- Holds the end-stop parts of a robot's elbow: a slider with a rubber-like pad at each end. A turning lug pushes the slider, and this piece takes the force.
- Datum: the joint axis and the reducer's flange face; angles from the stop's middle.
- Reducer: M5 screws at ±22.5° and ±67.5° on an 82 mm circle, through its 10 mm flange into threads 11.5 mm deep. Heads are 8.5 mm across and 5 mm high. Longer screws may be used. Its pilot is 36 mm in radius.
- Around it: a housing bore of 46.7 mm radius.
- Slider and pads: 13 mm high; together they fill ±60°. In the slider's middle a nose, ±13° wide, rises to 40.5 mm above the flange, where the lug meets it.
- The lug passes 32.5 mm above the flange.
- Push: 5 kN either way, in a crash.
- 300 a year.

There is no space for extra threads, so the block borrows two reducer screws. It spans ±76°, and M5 × 45 screws at ±67.5° pass through its raised ends and the reducer's flange into the threads behind. The other two heads, at ±22.5°, disappear into slots 10 mm wide and 5.5 mm high.

The slots set the floor: 12 mm thick, with 6.5 mm left above them. Slider and pads add 13 mm, so the block is 25 mm high and the lug passes 7.5 mm above it, and 2.5 mm above the heads of its two screws.

Radii of 36.5 and 46 mm give 0.5 mm to the pilot and 0.7 mm to the bore. Each raised end is about 11.5 mm long. 5 kN at half the pad's height bends it to about 160 N/mm² beside the screw hole, which 6061-T6 bears with yield near 275. Friction alone holds about 2 kN, so in a crash the screw shanks take the rest.

The arc is milled.

The model, in build123d:

```python
"""Stop block."""

import math
from collections import namedtuple
from build123d import *

CLEARANCE = {2: 2.4, 3: 3.4, 4: 4.5, 5: 5.5, 6: 6.6, 8: 9, 10: 11}  # ISO 273, medium
Holes = namedtuple("Holes", "size pcd count start depth", defaults=(0,))  # a circle of holes; depth of thread or reaming
Reducer = namedtuple("Reducer", "size od flange length pilot pilot_h boss bearing ring roller recess screws output dowel torque grams")
SIZE_20 = Reducer(20, 93, 10, 28, 72, 13, 56, 70, 54, 5, 14, Holes(5, 82, 8, 33.75, 11.5), Holes(6, 32, 8, 22.5, 11), Holes(4, 43, 1, 0), 40, 980)
BLOCK_INNER, BLOCK_OUTER, BLOCK_ARC, BLOCK_H = 36.5, 46, 76, 25  # the block lies under the heads of two reducer screws
BLOCK_SEAT_ARC, BLOCK_FLOOR, BLOCK_SLOT_W, BLOCK_SLOT_H = 60, 12, 10, 5.5  # the seat of slider and pads, and a slot over each of two more screws
TOP = (Align.CENTER, Align.CENTER, Align.MAX)


def polar(r, angle, z=0):
    return Vector(r * math.cos(math.radians(angle)), r * math.sin(math.radians(angle)), z)


def drill(places, d, depth):
    with Locations(*places):
        Cylinder(d / 2, depth, align=TOP, mode=Mode.SUBTRACT)


def sector(inner, outer, start, stop):
    """Part of a ring, between two angles."""
    with BuildSketch(mode=Mode.PRIVATE) as part:
        with BuildLine():
            arcs = [CenterArc((0, 0), r, start, stop - start) for r in (inner, outer)]
            for end in (0, 1):
                Line(arcs[0] @ end, arcs[1] @ end)
        make_face()
    return part.sketch


BLOCK_SLOT_AT, BLOCK_SCREW_AT = (k * 180 / SIZE_20.screws.count for k in (1, 3))
BLOCK_SCREWS = [Pos(polar(SIZE_20.screws.pcd / 2, side * BLOCK_SCREW_AT, BLOCK_H)) for side in (-1, 1)]


def block_outline():
    return sector(BLOCK_INNER, BLOCK_OUTER, -BLOCK_ARC, BLOCK_ARC)


seat = Pos(0, 0, BLOCK_FLOOR) * sector(BLOCK_INNER - 1, BLOCK_OUTER + 1, -BLOCK_SEAT_ARC, BLOCK_SEAT_ARC)
with BuildPart() as block:
    extrude(block_outline(), amount=BLOCK_H)
    extrude(seat, amount=BLOCK_H, mode=Mode.SUBTRACT)
    with BuildSketch():
        with PolarLocations(BLOCK_OUTER, 2, -BLOCK_SLOT_AT, 2 * BLOCK_SLOT_AT, endpoint=True):
            Rectangle(BLOCK_OUTER, BLOCK_SLOT_W)
    extrude(amount=BLOCK_SLOT_H, mode=Mode.SUBTRACT)
    drill(BLOCK_SCREWS, CLEARANCE[SIZE_20.screws.size], BLOCK_H)

result = block.part
```
